A cable duct, 122 mm wide inside, runs over a machine's roof and ends on top of the operator's console, where the cables drop through the console's top; its front end is open, and we need 100 closures a year for it. Measured back from the console's front face and up from its flat top, the front edges of the duct's 2 mm painted steel sides stand upright at 10 mm back from 0 to 8 mm high, then slope at 45° to 51 mm back and 49 mm high, and the duct's 2 mm roof, with its outside at 53 mm, begins 56 mm back. The console's front top edge is rounded to a 44 mm outside radius, so it falls away below the duct's end; the closure must keep workshop dust and drips off the cables without rubbing on the console's paint, and carries nothing but an occasional knock.

The edges of the duct's sides lie in two planes, so one strip with a single 45° bend closes the end between them. I cut it and two small cheeks on the laser from 2 mm DC01 sheet, and fold the strip. That welds well to the steel duct, and both are then coated together.

The strip is 122 mm wide and fits between the sides, with its outside flush with their edges. Its top end is cut square, which leaves a V-shaped joint at the duct's roof, 1.5 mm open at the outside, for the weld to fill.

The upright part reaches 10 mm below the console's flat top, because the rounded edge drops away there. The gap to the curve is √(32² + 34²) − 44 = 2.7 mm, so the paint isn't rubbed. If the strip ended level with the flat top, the gap would be √(32² + 44²) − 44 = 10.4 mm.

Below the duct's sides the strip alone leaves the end open. The sides stop level with the flat top, so between each of them and the curve it leaves an opening 32 mm long and, just behind the strip, 44 − √(44² − 32²) = 13.8 mm high, where dust gets in. So a 2 mm cheek is welded behind each end of the strip, against the inside of the duct's side. Each cheek runs from 12 to 30 mm back and up to 5 mm above the flat top, and its lower edge is cut to a 46.7 mm radius about the curve's centre, so that it too stays 2.7 mm off the paint. Behind the cheeks the sides' own edges are at most √(14² + 44²) − 44 = 2.2 mm from the curve.

The part in build123d (millimetres):

```python
"""Duct nose, drawn in its place on the machine: y runs rearward and z up from the floor.

The console's front face is at y = -165, and its flat top at z = 1755.
"""

import math
from build123d import *

X, Y, Z = Vector(1, 0, 0), Vector(0, 1, 0), Vector(0, 0, 1)


def grown(span, by):
    return (span[0] - by, span[1] + by)


SHEET = 2
TOP = 1750
DUCT_X, DUCT_Y, DUCT_NOSE, DUCT_TOP = (700, 826), (-155, 1620), -110, 1808
CONSOLE_FRONT, CONSOLE_TOP, CONSOLE_R = -165, 1755, 44  # the last is the outside radius of its front top edge
NOSE_END, CHEEK = TOP - 5, (18, 15)
PLANES = {"x": (Plane.YZ, X), "y": (Plane.XZ, Y), "z": (Plane.XY, Z)}


def pad(sketch, axis, span, mode=Mode.ADD):
    """Extrudes a sketch over a span of an axis. The sketch lies in (y, z), (x, z) or (x, y)."""
    plane, way = PLANES[axis]
    extrude(sketch.moved(Pos(way * min(span)) * plane.location), amount=max(span) - min(span), dir=way, mode=mode)


def turn_of(a, b, c):
    return math.copysign(1, (b - a).cross(c - b).Z)


def fold(*path, t=SHEET, r=None, side=None):
    """The section of a bent sheet. The path follows the face that is outside at the first bend; r gives other inside radii than t, by corner."""
    points = [Vector(p) for p in path]
    side = side or turn_of(*points[:3])
    normals = [Z.cross((b - a).normalized()) * side for a, b in zip(points, points[1:])]
    edges, ends = [], []
    for depth in (0, t):
        last = first = points[0] + normals[0] * depth
        for k, (n1, n2) in enumerate(zip(normals, normals[1:]), 1):
            inward, inside = turn_of(*points[k - 1:k + 2]) * side, (r or {}).get(k, t)
            reach = inside + t if inward > 0 else -inside
            centre = points[k] + (n1 + n2) * (reach / (1 + n1.dot(n2)))
            arc = [centre + n * (depth - reach) for n in (n1, (n1 + n2).normalized(), n2)]
            edges += [Edge.make_line(last, arc[0]), Edge.make_three_point_arc(*arc)]
            last = arc[2]
        ends.append((first, points[-1] + normals[-1] * depth))
        edges.append(Edge.make_line(last, ends[-1][1]))
    return Face(Wire(edges + [Edge.make_line(a, b) for a, b in zip(*ends)]))


DUCT_KNEE = DUCT_TOP - (DUCT_NOSE - DUCT_Y[0])
CURVE, FOOT = (CONSOLE_FRONT + CONSOLE_R, CONSOLE_TOP - CONSOLE_R), (DUCT_Y[0] + SHEET, NOSE_END)  # the console curve's centre, and the strip's lower end inside

with BuildSketch() as cheek:  # its lower edge keeps the strip's gap to the curve
    with Locations(FOOT):
        Rectangle(*CHEEK, align=(Align.MIN, Align.MIN))
    with Locations(CURVE):
        Circle(math.dist(FOOT, CURVE), mode=Mode.SUBTRACT)

with BuildPart() as nose:
    pad(fold((DUCT_NOSE - 0.5, DUCT_TOP - 0.5), (DUCT_Y[0], DUCT_KNEE), (DUCT_Y[0], NOSE_END)), "x", grown(DUCT_X, -SHEET))
    for edge, inward in zip(grown(DUCT_X, -SHEET), (SHEET, -SHEET)):
        pad(cheek.sketch, "x", (edge, edge + inward))

result = nose.part
```
